- The levelling table under a sun tracker: the tracker's four-lugged base stands on it, adjustable in tilt.
- Datum: disc centre, x through one lug, mm.
- M8 foot screws at (±92, 0) and (0, ±92) pull the lugs down with 4 kN each.
- Beside each, an M10 × 1 levelling screw pushes the lug up: at (100, −10) and the same place turned by 90°, 180° and 270°. It has 16 mm of thread below a 1 mm ball end, rises up to 7 mm and is turned from below.
- The lugs reach 109 from the centre.
- Underneath, an aluminium neck of 114.3 outside diameter is joined on centrally.
- A groove in one lug, at (15.5, −106.5), shows north; the disc needs a matching mark.
- Outdoors, salt air possible. Yearly need: 300.

Each foot screw pulls up while the levelling screw 12.8 mm beside it pushes down. That puts 4 kN × 12.8 mm = 51 N·m into the disc at every lug, far more than the tracker's weight does. In 12.7 mm plate, over a width of about 40 mm, it makes roughly 48 MPa.

The thickness also serves the threads: a levelling screw raised by 7 mm still has 10 mm in the disc. 6061 welds to the neck and resists weather.

The outline is laser-cut at 228 mm, 5 mm beyond the lugs. The same cut makes the 60 mm centre hole and the north mark, a notch 18 mm wide and 6 mm deep at the rim by the lug's groove. The eight screw holes are tapped right through, so a key reaches the levelling screws from below. The rims are chamfered by 0.4 mm.

The model, in FreeCAD:

```python
"""Adapter disc."""

import FreeCAD as App
import Part
from FreeCAD import Vector
from math import atan2, cos, degrees, hypot, radians, sin

HEAVY_PLATE = 12.7
EDGE_BREAK = 0.4  # chamfer on the outlines of pieces that are too long or too heavy to be tumbled
PEDESTAL_BORE = 60
DISC_D = 228
NORTH_NOTCH_W, NORTH_NOTCH_DEEP, NORTH_NOTCH_TURN = 18, 6, 10
LUG_PCD = 184
JACK_AT = (100, -10)
JACK_D = 10


def polar(r, angle):
    return r * cos(radians(angle)), r * sin(radians(angle))


def circle_of(pcd, count, start=0):
    return [polar(pcd / 2, start + 360 * k / count) for k in range(count)]


def break_outline(shape):
    """Chamfers the outline of the lowest and of the highest face."""
    ends = [f for f in shape.Faces if f.BoundBox.ZLength < 0.01]
    return shape.makeChamfer(EDGE_BREAK, [e for f in ends for e in f.OuterWire.Edges])


def drill(shape, places, d, depth):
    return shape.cut([Part.makeCylinder(d / 2, depth, Vector(x, y, 0)) for x, y in places])


LUGS = circle_of(LUG_PCD, 4)
JACKS = circle_of(2 * hypot(*JACK_AT), len(LUGS), degrees(atan2(JACK_AT[1], JACK_AT[0])))

# The notch is cut on +X, then the disc is turned to bring it into place
notch = Part.makeBox(
    2 * NORTH_NOTCH_DEEP,
    NORTH_NOTCH_W,
    HEAVY_PLATE,
    Vector(DISC_D / 2 - NORTH_NOTCH_DEEP, -NORTH_NOTCH_W / 2, 0),
)
notch = notch.makeFillet(2, [e for e in notch.Edges if e.BoundBox.ZLength > HEAVY_PLATE / 2])

disc = Part.makeCylinder(DISC_D / 2, HEAVY_PLATE)
disc = disc.cut(Part.makeCylinder(PEDESTAL_BORE / 2, HEAVY_PLATE))
disc = disc.cut(notch).removeSplitter()
disc = break_outline(disc)
disc = disc.rotated(Vector(0, 0, 0), Vector(0, 0, 1), NORTH_NOTCH_TURN - 90)
disc = drill(disc, LUGS, 8, HEAVY_PLATE)
disc = drill(disc, JACKS, JACK_D, HEAVY_PLATE)

result = disc
Part.show(result)
```
